- Two of these carry a sealed control box of about 7 kg across the hull of an underwater crawler.
- Height datum: the box's underside.
- The bar runs between two side rails whose inner faces are 452.25 mm apart. The rails reach from 28 mm below the datum to 4 mm above it.
- The box has two M6 threads over each bar, 204 mm apart and central between the rails. Their screws go in from below with a hex key.
- The welded frame may be a millimetre or so out of place.
- Two 160 mm pipes run beneath; their crests are 31 mm below the datum.
- It is wetted by salt water and must not hold silt. 200 a year.

Screws that enter from below rule out a closed tube, which would need a second hole for each head and key. An angle leaves them in the open and holds no water.

Equal S355 angle of 25.4 x 25.4 x 3 mm is sawn to 452.25 mm to fit between the rails. One leg lies flat under the box. The other hangs down, and at 25.4 mm it clears the pipes by 5.6 mm.

Half the box puts 17 N on each screw, 124 mm from a rail. That is 2.1 N m, or about 5 MPa, so hard knocks are no concern.

The holes are 7.5 mm for M6, to absorb the frame's welding error. They sit 15 mm from the angle's heel, which leaves the hanging leg clear of the screw heads.

The part in build123d (millimetres):

```python
"""Shelf bar. y = 0 is the box's underside and y runs down; z runs from rail to rail."""

from build123d import *

LOW = (Align.CENTER, Align.CENTER, Align.MIN)
LOOSE = {4: 5.5, 6: 7.5, 8: 10.5}  # holes that meet the welded frame
TUBE = 31.75
HOOP_X = 242
HOOP_IN = HOOP_X - TUBE / 2
SHELF_ANGLE = 25.4
BOX_FEET = [(x, y) for x in (-102, 102) for y in (-105, 105)]


def outline(points):
    """A sketch through corners (x, y), or (x, y, radius) where one is rounded."""
    corners = [p[:2] for p in points]
    if sum(a[0] * b[1] - a[1] * b[0] for a, b in zip(corners, corners[1:] + corners[:1])) < 0:
        corners.reverse()
    with BuildSketch() as sketch:
        Polygon(*corners, align=None)
        for x, y, radius in [p for p in points if len(p) == 3]:
            fillet(sketch.vertices().sort_by_distance((x, y, 0))[0], radius)
    return sketch.sketch


def holes(plane, spots, d, depth):
    """Cuts holes into the face that the plane lies on."""
    with Locations(*[plane * Pos(x, y, -depth) for x, y in spots]):
        Cylinder(d / 2, depth, align=LOW, mode=Mode.SUBTRACT)


with BuildPart() as part:
    extrude(outline([(0, 0), (SHELF_ANGLE, 0), (SHELF_ANGLE, 3), (3, 3), (3, SHELF_ANGLE), (0, SHELF_ANGLE)]), 2 * HOOP_IN)
    holes(Plane.XZ, [(15, HOOP_IN + x) for x, y in BOX_FEET[::2]], LOOSE[6], 3)

result = part.part
```
